- Carries a socket's sprung lid between two cheeks; pushed in from the left (as seen from behind), without tools, and removable.
- Datum: hinge axis; x to the right from the lid's middle.
- Left cheek, x −14.1 to −19.6: bore 10.6 mm. From x −14.1 to −16.6 a key fills it beyond radius 3.3 mm, from 15° above forward to about 112° below.
- Right cheek: hole 5.5 mm from x 14.1 to 16.6, then 7.6 mm to x 19.6.
- Lid knuckle, x ±13.9: bore 10.6 mm at the left end, 6.3 mm at the right.
- A spring coil runs from x −10.5 to 12 and closes to about 6.7 mm inside. Its wire leads left, past the pin at radius 3.5 to 4.9 mm, to x −13.35, within the key's sector.
- Load: 310 N at the open stop, shared by both ends, along a line rising 46° forward.
- Outdoors; 50,000 a year.

Acetal slides well on the lid, does not rust and is springy enough for a snap end, so one moulding needs no clip.

The left end is a 10.4 mm journal, stepping down to a 6.1 mm shank that clears the wound coil. A groove in the journal lets the spring's wire pass and receives the cheek's key. The 2 mm head behind the groove stops the pin going through.

At the right a 5.3 mm neck passes the cheek, and two barbs spread to 6.1 mm behind it. The slit is 7.2 mm long and widens toward the tip, where the legs close most. The key sets it along the stop's thrust, so the load does not pinch the legs. The neck keeps about 16.8 mm²: 155 / 16.8 = 9 MPa.

The mould parts along the axis. Two flutes core the shank, and end slides form the slit and the journal's hollow.

The part in FreeCAD (millimetres):

```python
"""Hinge pin. Along x: head and journal on the left, two barbed legs on the right; the slit lies along y.

Drawn turned back about x by PIN_TURN, 46 degrees: in the hinge, +y points forward and up along the open stop's thrust.
"""

from math import acos, atan2, cos, degrees, hypot, radians, sin, tan
import FreeCAD as App
import Part
from FreeCAD import Vector

WALL = 2.0
SHOULDER_END = 26.3
HINGE_Y, HINGE_Z = 48.6, 45.3
CHEEK_R = 6.7
BRIDGE_Z = 40.0
WINDOW_Y = 37.6
HINGE_PIN_D = 6.1
HINGE_NECK_D = 5.3
HINGE_PLAY = 0.2
RECESS_X = 16.6
PIN_TIP_X = 19.0
PIN_SLIT_X, BARB_LAND, BARB_LEAD = 11.8, 0.5, 25.0
JOURNAL_D, JOURNAL_X, JOURNAL_CORE, GROOVE_R = 10.4, -10.6, 4.2, 3.2  # the pin's thick end is the lid's left bearing
THRUST_X = 13.9  # a ring on each end of the knuckle
KNUCKLE_R = 6.7
RIB_FALL = 16.5
LEG_SLANT = 30.0
OPEN_ANGLE = 70.0
ORIGIN, X_DIR = Vector(0, 0, 0), Vector(1, 0, 0)


def clock(r, angle):
    """y and z at a clock angle."""
    return Vector(0, r * sin(radians(angle)), r * cos(radians(angle)))


def tangent_slope(y, z, r):
    """Rise in degrees of the line from (y, z) behind the hinge over a circle about it."""
    return degrees(atan2(HINGE_Z - z, HINGE_Y - y)) + 90 - degrees(acos(r / hypot(HINGE_Y - y, HINGE_Z - z)))


BRIDGE_RISE = tangent_slope(SHOULDER_END, BRIDGE_Z, CHEEK_R)
WINDOW_Z = BRIDGE_Z + (WINDOW_Y - SHOULDER_END) * tan(radians(BRIDGE_RISE))
LID_OPEN = 180 + RIB_FALL - tangent_slope(WINDOW_Y, 2 * HINGE_Z - WINDOW_Z, KNUCKLE_R)
PIN_TURN = LID_OPEN - RIB_FALL - 90  # the slit is keyed along the open stop's thrust, not left at any angle


def polygon_face(points):
    return Part.Face(Part.makePolygon(points + points[:1]))


def journal_groove():
    """It lets the spring's wire by, and a key of the left cheek stands in it."""
    start, end = Vector(0, GROOVE_R, 0), clock(GROOVE_R, 85 - OPEN_ANGLE)
    arc = Part.Arc(start, clock(GROOVE_R, 45), end).toShape()
    sides = Part.makePolygon([end, clock(JOURNAL_D, 85 - OPEN_ANGLE), Vector(0, JOURNAL_D, 0),
                              Vector(0, GROOVE_R, -JOURNAL_D), start])
    groove = Part.Face(Part.Wire([arc] + sides.Edges))
    return groove.rotated(ORIGIN, X_DIR, LEG_SLANT - 90)


def pin_slit():
    """It opens toward the tip, where the legs close most."""
    vee = polygon_face([Vector(PIN_SLIT_X, -HINGE_PIN_D, -0.4), Vector(PIN_TIP_X, -HINGE_PIN_D, -0.75),
                        Vector(PIN_TIP_X, -HINGE_PIN_D, 0.75), Vector(PIN_SLIT_X, -HINGE_PIN_D, 0.4)])
    slit = vee.extrude(Vector(0, 2 * HINGE_PIN_D, 0))
    corners = [e for e in slit.Edges if e.CenterOfMass.x < PIN_SLIT_X + 0.01 and e.Length > HINGE_PIN_D]
    return slit.makeFillet(0.35, corners)


def pin_core():
    """The hollow in the pin's thick end."""
    end = -RECESS_X - HINGE_PLAY - WALL
    return Part.makeCone(JOURNAL_CORE / 2, JOURNAL_CORE / 2 - 0.1, JOURNAL_X - WALL - end, Vector(end, 0, 0), X_DIR)


r, neck, grip = HINGE_PIN_D / 2, HINGE_NECK_D / 2, RECESS_X + HINGE_PLAY

head, journal_r = -grip - WALL, JOURNAL_D / 2
journal = polygon_face([
    Vector(head, 0, 0), Vector(JOURNAL_X, 0, 0),
    Vector(JOURNAL_X, 0, 0.2 - journal_r), Vector(JOURNAL_X - 0.2, 0, -journal_r),
    Vector(head + 0.2, 0, -journal_r), Vector(head, 0, 0.2 - journal_r),
]).revolve(ORIGIN, X_DIR, 360)
groove = journal_groove().rotated(ORIGIN, X_DIR, -PIN_TURN)
journal = journal.cut(groove.extrude(Vector(-grip, 0, 0)))

shank = polygon_face([
    Vector(JOURNAL_X, 0, 0), Vector(grip, 0, 0), Vector(grip, neck, 0),
    Vector(THRUST_X, neck, 0), Vector(THRUST_X, r, 0), Vector(JOURNAL_X, r, 0),
]).revolve(ORIGIN, X_DIR, 360)

# the barbs stand out only the way that the legs give
barb_z = r - neck
tip_r = neck - (PIN_TIP_X - grip - BARB_LAND) * tan(radians(BARB_LEAD))
barb = polygon_face([
    Vector(grip, 0, barb_z), Vector(PIN_TIP_X, 0, barb_z), Vector(PIN_TIP_X, tip_r, barb_z),
    Vector(grip + BARB_LAND, neck, barb_z), Vector(grip, neck, barb_z),
]).revolve(Vector(0, 0, barb_z), X_DIR, 180)

pin = journal.multiFuse([shank, barb, barb.rotated(ORIGIN, X_DIR, 180)]).removeSplitter()
pin = pin.cut(pin_slit()).cut(pin_core())

for side in (1, -1):  # flutes core the shank to an I-beam
    z = side * 1.2
    left, right, half = 0.5 - 9.4, 0.5 + 9.4, 0.6
    flute = Part.Wire([
        Part.LineSegment(Vector(left, -half, z), Vector(right, -half, z)).toShape(),
        Part.Arc(Vector(right, -half, z), Vector(right + half, 0, z), Vector(right, half, z)).toShape(),
        Part.LineSegment(Vector(right, half, z), Vector(left, half, z)).toShape(),
        Part.Arc(Vector(left, half, z), Vector(left - half, 0, z), Vector(left, -half, z)).toShape(),
    ])
    pin = pin.cut(Part.Face(flute).extrude(Vector(0, 0, side * r)))

result = pin.removeSplitter()
Part.show(result)
```
